This is the front half of a 50 mm hollow ball, the body of a 24 g flying toy that falls 0.8 m onto hard floors. Make 300,000 a year.

Datum: ball centre; x right, z up, front is −y, seam at y = 0.

- Rear half: rebate of 49.2 mm bore, 1 deep; 1.7 sockets at x ±18.6, z −9.2; 1.3 holes at x ±20.3, z 1.5 for 1.2 x 4 screws, heads seated at y = 1.5.
- Frame ears: y ±0.5, 2.7 holes on the screws' axes.
- Circuit board: y −0.8 to 0, 1.7 holes on the sockets' axes; a charging plug pushes at its bottom edge, at x 2.8; its socket's legs are soldered in 0.6 mm slots at x −0.8, z −22 and at x 6.1, z −21.1.
- Gearbox: underside at z −7, over x −3.5; it lands here with up to 37 N.
- Motor: 7 mm can at x 10, top at z 18; must not climb out.
- Lithium cell: inside the ball; must be reached only with a tool.
- Leave clear: 3.7 mm mast collar on z; 4.5 mm sensor tube pointing down at x −13.4, y 0.2; the rear half's openings along the seam, which are 8.2 mm wide for the charging socket, 7° from straight down towards +x, 5 mm for the switch, 39° the same way, and 4.2 mm for the receiver at x −6.3.

A thin, tough half-ball with many inner features suits injection-moulded ABS. Everything inside stands along y, so the half draws straight without slides.

The wall is 0.92 mm. A lip 0.42 wide and 0.9 high enters the rebate with 0.1 mm to spare, and is cut away at the openings. Pegs of 1.6 mm pass through the board into the rear sockets, and fins behind them form the board's shoulder.

The screw bosses, 2.6 mm across, pass through the ears. Their 0.95 mm pilots give the screws 3 mm of thread, and the holes run on deeper to core the bosses.

A T-shaped rib takes the gearbox and stands on the ball's bottom, so a landing doesn't hang on the ears. Its top lies 0.1 mm below the gearbox's underside at the nose and, through the draft, about 0.01 mm at the gearbox's front edge, which is less than the ears' play of 0.05 mm. One rib stops the motor 0.2 mm above its rim, and another, at x 2.8, backs the board behind the middle of the charging plug, 2.5 mm clear of the slots of the socket's legs. At x 0 it would stand 2.8 mm off the plug's middle and only 0.02 mm from the slot of a leg, so it would bear on the leg's solder and hold the board off its shoulder. The gate sits in a shallow dimple at the pole.

The ribs and fins are 0.92 mm thick at their tips and up to 1.3 mm at the wall, where about 0.55 mm is the rule for a wall of 0.92, and the pegs' solid roots are 1.8 mm across. The screw bosses are heavier still: their holes end 2.7 mm short of the wall and leave solid roots 2.9 mm across. Sinks over them all would show on a glossy ball, so the mould has a fine matt texture outside, about Ra 1.6 µm. That hides slight sinks; whether it hides those over the screw bosses, the first mouldings must show. The texture ends 0.5 mm short of the seam, for there the ball's own draft falls from 1.1° to nothing and the mould would scuff it. The rear half's designer is asked for the same texture, so that the halves match.

CAD program (build123d, mm):

```python
"""Front shell."""

import math
from build123d import *

BOTH = (1, -1)
ABOVE = (Align.CENTER, Align.CENTER, Align.MIN)
BELOW = (Align.CENTER, Align.CENTER, Align.MAX)
DRAFT = 0.6  # degrees, on ribs, posts and bores
PLAY = 0.1
LEAD_IN = 0.2
BALL_R = 25
WALL = 0.92
LIP_WIDE, LIP_HIGH = 0.42, 0.9  # half lap at the seam
GATE_DIMPLE_D, GATE_DIMPLE_DEEP = 1.2, 0.1
PEG_D, PEG_OUT, POST_D, SOCKET_DEEP = 1.6, 3.2, 3.4, 10.7  # pegs locate the halves and carry the board
BOARD_PEGS = [(side * 18.6, -9.2) for side in BOTH]  # x, z from the ball's centre
SHELL_SCREWS = [(side * 20.3, 1.5) for side in BOTH]  # from the rear, through the frame's ears: the cell is reached only with a tool
SHELL_BOSS_D = 2.6
MOTOR_STOP_Y, MOTOR_STOP_GAP = -1.5, 0.2  # a rib over the motor's rim
CRADLE_X, CRADLE_NOSE, CRADLE_WIDE, CRADLE_RAMP = 3.5, 3.6, 4, 0.4  # a T rib in each shell, under the gearbox's wall, takes the landings
COLLAR_D = 3.7
MOTOR_X = 10
PLATE_Z = 26
PLATE = 1
GEAR_ROOM = 7
EAR_THICK = 1
SCREW_D = 1.2
PILOT_D = 0.95
SCREW_LONG = 4
MOTOR_LONG = 16
BOARD_R = 23.6
BOARD_THICK = 0.8
EMITTER_AT = (13.4, -11.6)
EMITTER_LEAD = 0.4
SENSOR_SLEEVE_D = 4.5
RECEIVER_AT = (6.3, -18.6)
USB_ANGLE = -7
PLUG_X = 2.8  # the charging plug's middle, at the board's edge
SWITCH_ANGLE = -39
USB_PORT, SWITCH_PORT, RECEIVER_PORT = (8.2, 3.1), (5, 3.5), (4.2, 6.4)  # wide, and deep from the seam


def sin(angle):
    return math.sin(math.radians(angle))


def drafted(r, high):
    """The radius that a drafted post has left at its top."""
    return r - high * sin(DRAFT)


INSIDE_R = BALL_R - WALL
EMITTER_RISE = EMITTER_LEAD / 2


def seam(y=0):
    """A plane parallel to the seam with x to the right and y up; it looks to the front."""
    return Plane.XZ.offset(-y)


def ports():
    """The openings along the seam: mast, sensor tube, receiver window, charging socket and switch."""
    through = 4.5
    with BuildPart() as openings:
        with Locations((0, 0, BALL_R)):
            Cylinder(COLLAR_D / 2 + PLAY / 2, through)
        for angle, x, (wide, deep) in ((USB_ANGLE, 0, USB_PORT), (SWITCH_ANGLE, 0, SWITCH_PORT), (0, -RECEIVER_AT[0], RECEIVER_PORT)):
            with BuildSketch(Rot(0, angle, 0) * Pos(0, 0, -BALL_R - 1)):
                with Locations((x, deep / 2)):
                    Trapezoid(wide, deep, 89)
            extrude(amount=through)
        with BuildSketch(Plane.XY.offset(-BALL_R)):
            with Locations((-EMITTER_AT[0], EMITTER_RISE / 2)):
                SlotCenterToCenter(EMITTER_RISE, SENSOR_SLEEVE_D + PLAY, rotation=90)
        extrude(amount=BALL_R / 3)
    return openings.part


def dome(side):
    """A half shell with its half of the lap; side is -1 at the front and 1 at the rear."""
    lap_r, lap_high = (INSIDE_R + LIP_WIDE, LIP_HIGH) if side < 0 else (INSIDE_R + LIP_WIDE + PLAY, LIP_HIGH + PLAY)
    with BuildPart() as shell:
        with BuildSketch():
            Circle(BALL_R)
            Circle(INSIDE_R, mode=Mode.SUBTRACT)
            Rectangle(BALL_R + 1, BALL_R + 1, align=(Align.MIN, Align.MAX if side < 0 else Align.MIN), mode=Mode.INTERSECT)
            with Locations((lap_r, 0)):
                Rectangle(LIP_WIDE if side < 0 else WALL, lap_high, align=(Align.MAX, Align.MIN), mode=Mode.ADD if side < 0 else Mode.SUBTRACT)
        revolve(axis=Axis.Y)
        with Locations(seam(side * BALL_R)):  # hides the gate's scar
            Cylinder(GATE_DIMPLE_D / 2, 2 * GATE_DIMPLE_DEEP, mode=Mode.SUBTRACT)
    return shell.part


def cradle(side):
    """A shelf for the gearbox, on a web that stands on the ball's bottom; its nose keeps clear of the board's parts and leads."""
    top = PLATE_Z - GEAR_ROOM - PLATE - PLAY - BALL_R
    with BuildPart() as rib:
        for wide, high in ((CRADLE_WIDE, WALL), (WALL, BALL_R + top)):
            with BuildSketch(seam(side * CRADLE_NOSE)):
                with Locations((side * CRADLE_X, top)):
                    Rectangle(wide, high, align=(Align.CENTER, Align.MAX))
            extrude(amount=-side * (BALL_R - CRADLE_NOSE), taper=-DRAFT)
        with BuildSketch(Plane.YZ.offset(side * CRADLE_X)):  # the gearbox slides on over this ramp
            with Locations((side * CRADLE_NOSE, top)):
                Polygon((0, -CRADLE_RAMP), (side * 3 * CRADLE_RAMP, CRADLE_RAMP / 2), (0, CRADLE_RAMP / 2), align=None)
        extrude(amount=CRADLE_WIDE, both=True, mode=Mode.SUBTRACT)
    return rib.part


with BuildPart() as shell:
    for spots, d, shoulder, out in ((SHELL_SCREWS, SHELL_BOSS_D, EAR_THICK / 2, EAR_THICK / 2), (BOARD_PEGS, PEG_D, BOARD_THICK, PEG_OUT)):
        with Locations(seam(-shoulder)), Locations(*spots):
            Cone(d / 2, d / 2 + BALL_R * sin(DRAFT), BALL_R, align=ABOVE)
            Cylinder(d / 2, shoulder + out - 1.5 * LEAD_IN, align=BELOW)
            with Locations((0, 0, 1.5 * LEAD_IN - shoulder - out)):
                Cone(d / 2 - LEAD_IN, d / 2, 1.5 * LEAD_IN, align=BELOW)
        with BuildSketch(seam(-shoulder)):  # fins: the shoulder for ear or board
            with Locations(*spots):
                Rectangle(WALL, d + POST_D - PEG_D)
        extrude(amount=BALL_R * 0.6, taper=-DRAFT)
    with Locations(seam(EAR_THICK / 2)), Locations(*SHELL_SCREWS):  # pilot holes, which run on to core the bosses
        Cylinder(PILOT_D / 2, SCREW_LONG, align=ABOVE, mode=Mode.SUBTRACT)
        Cone(SCREW_D / 2, PILOT_D / 2, LEAD_IN, align=ABOVE, mode=Mode.SUBTRACT)
        with Locations((0, 0, SCREW_LONG)):
            Cone(PILOT_D / 2, drafted(PILOT_D / 2, SOCKET_DEEP - SCREW_LONG), SOCKET_DEEP - SCREW_LONG, align=ABOVE, mode=Mode.SUBTRACT)
    with BuildSketch(seam(MOTOR_STOP_Y)):
        with Locations((MOTOR_X, PLATE_Z + PLATE + MOTOR_LONG + MOTOR_STOP_GAP - BALL_R)):
            Rectangle(WALL, BALL_R / 4, align=(Align.CENTER, Align.MIN))
    extrude(amount=BALL_R * 0.6, taper=-DRAFT)
    with BuildSketch(seam(-BOARD_THICK)):  # backs the board where the charging plug pushes, clear of the socket's legs
        with Locations((PLUG_X, -BOARD_R)):
            Rectangle(WALL, 4)
    extrude(amount=BALL_R / 2, taper=-DRAFT)
    add(cradle(-1))
    Sphere(BALL_R - WALL / 2, rotation=(90, 0, 0), mode=Mode.INTERSECT)
    add(dome(-1))
    with BuildSketch(seam()):  # the lip stops short of the two round ports
        for at, d in (((0, BALL_R), COLLAR_D), ((-EMITTER_AT[0], -BALL_R * 0.8), SENSOR_SLEEVE_D)):
            with Locations(at):
                Rectangle(d + 3 * PLAY, BALL_R / 3)
    extrude(amount=-LIP_HIGH, mode=Mode.SUBTRACT)
    add(ports(), mode=Mode.SUBTRACT)

result = shell.part
```
